A 7.2 kg battery stands in front of a 45 mm square mast on a tracked vehicle, with 23 mm between its back and the mast's front face. A webbing strap round both pulls them together. Something must fill the gap at that height, so that the battery neither rocks nor chafes. The battery is 230 mm wide, its back flat and made of plastic. A second strap, 25 mm wide, runs up the middle of that back and stands up to 5 mm off it; it must stay free. Driving shocks reach 3 g, about 210 N, outdoors in rain. The yearly need is three.

The filler has to be soft against a plastic case, yet stay put on a square tube. Chloroprene rubber does both while the strap is tight, and stands weather. With the battery out nothing presses the block to the mast, so it is glued there.

Seen from above it is a trapezium. The side against the battery is 120 mm wide between its sharp corners. Their 2 mm rounding leaves 111 mm of it flat, which steadies the battery against twisting. It narrows to 64 mm at the mast, where two horns reach 8 mm along the tube's sides, so the block can't slide sideways.

A notch 31 mm wide and 9 mm deep in the battery's side clears the upright strap with about 4 mm to spare in depth. What remains is two flat pads, together 80 × 20 mm. At 210 N they press with about 0.13 MPa, which is mild for rubber and case.

The thickness of 20 mm is that of the sheet, so the profile is simply cut out and needs no mould.

The part in CadQuery (millimetres):

```python
"""Battery saddle. Fills the gap between the sensor battery and the mast, which is on the axis; the hold-down passes through its notch."""

import cadquery as cq

BATTERY_GAP = 4
BOX_X = (-258, 445)
MAST_SLEEVE = 45
BRACE = (140, 28, 8)
MAST_X = BOX_X[0] - BRACE[2] - MAST_SLEEVE / 2
RED = (76, 230, 195)
RED_X = -372
HOLD_DOWN_W = 25
SADDLE = (120, 64, 20)

back, face, horn = RED_X + RED[0] / 2 - MAST_X, -MAST_SLEEVE / 2, 8

mast_recess = (
    cq.Workplane("XY", origin=(face, 0, 0))
    .box(-face, MAST_SLEEVE, 2 * SADDLE[2], centered=(False, True, True))
)
notch = (
    cq.Workplane("XY", origin=(back, 0, 0))
    .box(BATTERY_GAP + 5, HOLD_DOWN_W + 2 * 3, 2 * SADDLE[2], centered=(False, True, True))
)

saddle = (
    cq.Workplane("XY")
    .polyline([
        (back, -SADDLE[0] / 2),
        (face + horn, -SADDLE[1] / 2),
        (face + horn, SADDLE[1] / 2),
        (back, SADDLE[0] / 2),
    ])
    .close()
    .extrude(SADDLE[2] / 2, both=True)
    .edges("|Z")
    .fillet(2)
    .cut(mast_recess)
    .cut(notch)
)

result = saddle
```
